In the front right corner of a mobile robot, a shelf carries a fanless 1 kg computer that gives off 25 W, and beside it a circuit board. Take the computer's centre as datum, x outward to the robot's side and y toward its middle. The computer's base is 104 by 130 mm, with four M4 screws at ±46, ±59. The board stands on four M3 standoffs at 116 ±47, ±57. Below are four pillars with M6 threads at (-20, 55), (-20, -55), (198, 55) and (188, -29); two of them lie under the computer's base, which must sit flat. The cover's inner wall cuts the outer front corner along a line through (193, -69) and (212, -58). Screws go in from above only. 150 a year.

Everything is screwed in from above, so the plate itself must hold the threads. At 6 mm thick it gives M4 one and a half diameters and M3 two.

Aluminium 6061 is chosen because the computer has no fan: the plate spreads its 25 W. It is laser-cut, drilled and tapped, with no bends.

Two pillars lie under the computer. All four screw holes are therefore countersunk to 13.6 mm for M6 flat heads, and the computer's base lies flat over them.

The plate runs from -56 to 212 mm in x and from -69 to 69 mm in y. That leaves 10 mm from the centres of the computer's screws to the nearest edges and reaches past the outer pillars. A square outer front corner would stand in the cover's wall, so it is cut off from (172, -69) to (212, -37), which clears the wall by about 11 mm at the nearest point. The corners are rounded at 6 mm.

CAD program (CadQuery, mm):

```python
"""Control tray.

Drawn from the robot's centre: the computer's centre lies at x = -108, y = -343, and the brief's x runs toward -x here.
The plate's underside is at z = 0 and its countersunk top at z = 6.
"""

import cadquery as cq

TRAY_T = 6
TRAY_OUTLINE = [(52, -412), (280, -412), (320, -380), (320, -274), (52, -274)]
TRAY_CORNER_R = 6
TRAY_LEGS = [(88, -288), (88, -398), (306, -288), (296, -372)]
BAY_X = (108, 224)
BAY_Y = -343
BOX_SCREW = (46, 59)
IO_SCREW = (47, 57)
CLEAR = {3: 3.4, 4: 4.5, 5: 5.5, 6: 6.6, 8: 9}  # ISO 273, medium
SINK_D = 13.6


def four(x, y):
    return [(x, y), (-x, y), (-x, -y), (x, -y)]


BOX_HOLES = [(x - BAY_X[0], y + BAY_Y) for x, y in four(*BOX_SCREW)]
IO_HOLES = [(x - BAY_X[1], y + BAY_Y) for x, y in four(*IO_SCREW)]


def make_control_tray():
    return (
        cq.Workplane("XY")
        .polyline([(-x, y) for x, y in TRAY_OUTLINE])
        .close()
        .extrude(TRAY_T)
        .edges("|Z")
        .fillet(TRAY_CORNER_R)
        .faces(">Z")
        .workplane(origin=(0, 0, TRAY_T))
        .pushPoints([(-x, y) for x, y in TRAY_LEGS])
        .cskHole(CLEAR[6], SINK_D, 90)
        .pushPoints(BOX_HOLES)
        .hole(4)
        .pushPoints(IO_HOLES)
        .hole(3)
    )


result = make_control_tray()
```
